Each product has two of these upright hinge pins in the elbow of a tool arm. Heights are from the top of the upper bearing's inner ring.

- Bearing stack: two bearings with 20 mm bore, 16 mm wide, and a spacer, together 100 mm long.
- Upper fork plate: from 1.5 to 11.5 mm, bored 25 mm.
- Lower fork plate: carries the stack at -100 mm, bored 20 mm down to -107.5 mm, where a 30 mm cap bears on it. An M6 screw through the cap pulls the pin down.
- The inner rings must be clamped without drawing the fork plates together.
- Each bearing presses the pin sideways with up to 4.9 kN, the two in opposite directions.
- It must be held from above while the screw is tightened.
- 120 a year.

Clamping the stack without bending the fork decides the shape. The head is a plain cylinder of 24.98 mm that slides in the upper plate and presses straight on the inner ring. The fork's exact gap then no longer matters.

The shank is 19.98 mm and 107 mm long. It ends 0.5 mm short of the cap's seat, so the screw always pulls on the bearings and never bottoms.

The bearings' middles are 84 mm apart and the plates' bores about 110 mm, so the upper plate holds the pin with 4.9 kN × 84 / 110 = 3.7 kN. At 14.5 mm to the bearing's middle, that bends the shank with 54 N m, or 69 MPa. 42CrMo4 takes that with plenty in hand and wears well in the bores.

The head stands 5 mm above the plate and has an 8 mm hexagon socket, with a round pilot 9 mm deep for the broach's chips. The lower end is tapped M6, 18 mm deep. All turned faces share one axis, so head and shank line up with the two plates.

CAD program (OpenSCAD, mm):

```openscad
// Elbow pin.

$fn = 96;

PITCH = 1; // M6
LEAD = 0.5; // lead-in chamfer of seats, pins and spigots
LINK_H = 100;
PIN_D = 20;
LAND_H = 1.5;
WASHER_T = 4;
PIN_PLAY = 0.02;
PIN_SHORT = 0.5;
PIN_TAP = 18;
ELBOW_T = 10;
ELBOW_PIN_L = LINK_H + LAND_H + ELBOW_T - WASHER_T - PIN_SHORT;
PIN_HEAD_D = 25;
PIN_HEAD_PROUD = 5;
PIN_SOCKET = 8;
PIN_SOCKET_DEEP = 6;
PIN_PILOT_DEEP = 9;
PIN_HEAD_H = LAND_H + ELBOW_T + PIN_HEAD_PROUD; // the head slides through the top plate and clamps the inner rings, so the fork's gap is free
eps = 0.01;

function tap_drill(d) = d - PITCH;

// A blind tapped hole is drilled three pitches deeper than its thread.
function drill_depth(thread) = ceil(thread + 3 * PITCH);

// A tapped hole, from z = 0 down.
module tapped(d, thread) {
    translate([0, 0, -thread])
        cylinder(d = d, h = thread + eps);
    translate([0, 0, -drill_depth(thread)])
        cylinder(d = tap_drill(d), h = drill_depth(thread) + eps);
}

module hexagon(flats, height) {
    cylinder(r = flats / 2 / cos(30), h = height, $fn = 6);
}

// The turned pin: shank below z = 0, head above.
module blank() {
    head_r = (PIN_HEAD_D - PIN_PLAY) / 2;
    pin_r = (PIN_D - PIN_PLAY) / 2;
    rotate_extrude()
        polygon([
            [0, -ELBOW_PIN_L],
            [pin_r - LEAD, -ELBOW_PIN_L],
            [pin_r, -ELBOW_PIN_L + LEAD],
            [pin_r, 0],
            [head_r - LEAD, 0],
            [head_r, LEAD],
            [head_r, PIN_HEAD_H - LEAD],
            [head_r - LEAD, PIN_HEAD_H],
            [0, PIN_HEAD_H]
        ]);
}

difference() {
    blank();
    translate([0, 0, PIN_HEAD_H - PIN_PILOT_DEEP])
        cylinder(d = PIN_SOCKET, h = PIN_PILOT_DEEP + eps);
    translate([0, 0, PIN_HEAD_H - PIN_SOCKET_DEEP])
        hexagon(PIN_SOCKET + 0.05, PIN_SOCKET_DEEP + eps);
    translate([0, 0, -ELBOW_PIN_L])
        rotate([180, 0, 0])
            tapped(6, PIN_TAP);
}
```
